- A swinging blade closes the open end of a roller lane. This part backs it when something pushes in from the dock: 250 N, 104 mm above the pivot.
- Datum: the blade's pivot, seen from the dock; x to the right, y up.
- Blade: 30 mm wide, upright when shut, swinging 90° to the left. It must be backed in every position.
- Behind: a steel wall, flat up to y 70; from there it bends back, with a 6 mm outside radius, to its top at y 76. The blade's rear face runs 3.5 mm in front of the flat.
- M6 bolts pass through at (21.1, 61) and (-55, -21.1). Round each, a spacer 12 mm across stands on the pad; the two spacers stop the blade at the ends of its swing.
- Keep clear: screw heads 2.2 mm high at x -13 and 35, y ±15; sensor faces, 8 mm across, at (-12, -33) and (-95, -12).
- 300 a year.

The higher the support, the smaller the force. With the pad's edge at y 76, level with the wall's top, 250 N at 104 mm becomes 342 N, with the pivot as the other support. The wall behind is flat only up to y 70, so the pad's top 6 mm stand free and bend: 342 N x 6 mm on a section of 30 x 3 mm gives 46 MPa, a fifth of the 235 MPa at which S235 yields. Below that, the pad only passes pressure on to the wall.

A 3 mm plate leaves 0.5 mm of play behind the blade: close enough to catch it early, and free enough to swing without rubbing. It also stands higher than the screw heads, so the blade cannot catch on them.

The shape is a bent band, 30 mm wide at both ends, that follows the blade's quarter turn. It passes outside the motor's screws and between the two sensor faces.

Mild steel S235 is laser-cut with two 6.6 mm holes on the bolts that are already there, so the pad needs no screws of its own. Tumbling takes off the burrs that would scrape the blade, and zinc plating protects it.

The part in OpenSCAD (millimetres):

```openscad
// Stop pad. Backs the blade against a push from the dock.

$fn = 96;

STOP_W = 30;
KEEPER_SPACER = 12;
KEEPER_TOP = 76;
STOP_PAD_T = 3;
KEEPER_SIDE = (STOP_W + KEEPER_SPACER) / 2 + 0.1;
KEEPER_BOLTS = [[KEEPER_SIDE, 61], [-55, -KEEPER_SIDE]];  // their spacers bound the blade's swing
CLEAR_M6 = 6.6;
eps = 0.01;

module holes(d, depth, points) {
    for (p = points)
        translate([p[0], p[1], -eps])
            cylinder(d = d, h = depth + 2 * eps);
}

module outline(points, radius) {
    // outer corners
    offset(r = radius) offset(delta = -radius)
        // inner corners
        offset(r = -radius) offset(delta = radius)
            polygon(points);
}

t = STOP_PAD_T;

band = [[33, KEEPER_TOP], [-26, KEEPER_TOP], [-70, 32], [-70, -33], [-40, -33], [-40, 20], [-14, 46], [33, 46]];

difference() {
    linear_extrude(t) outline(band, 8);
    holes(CLEAR_M6, t, KEEPER_BOLTS);
}
```
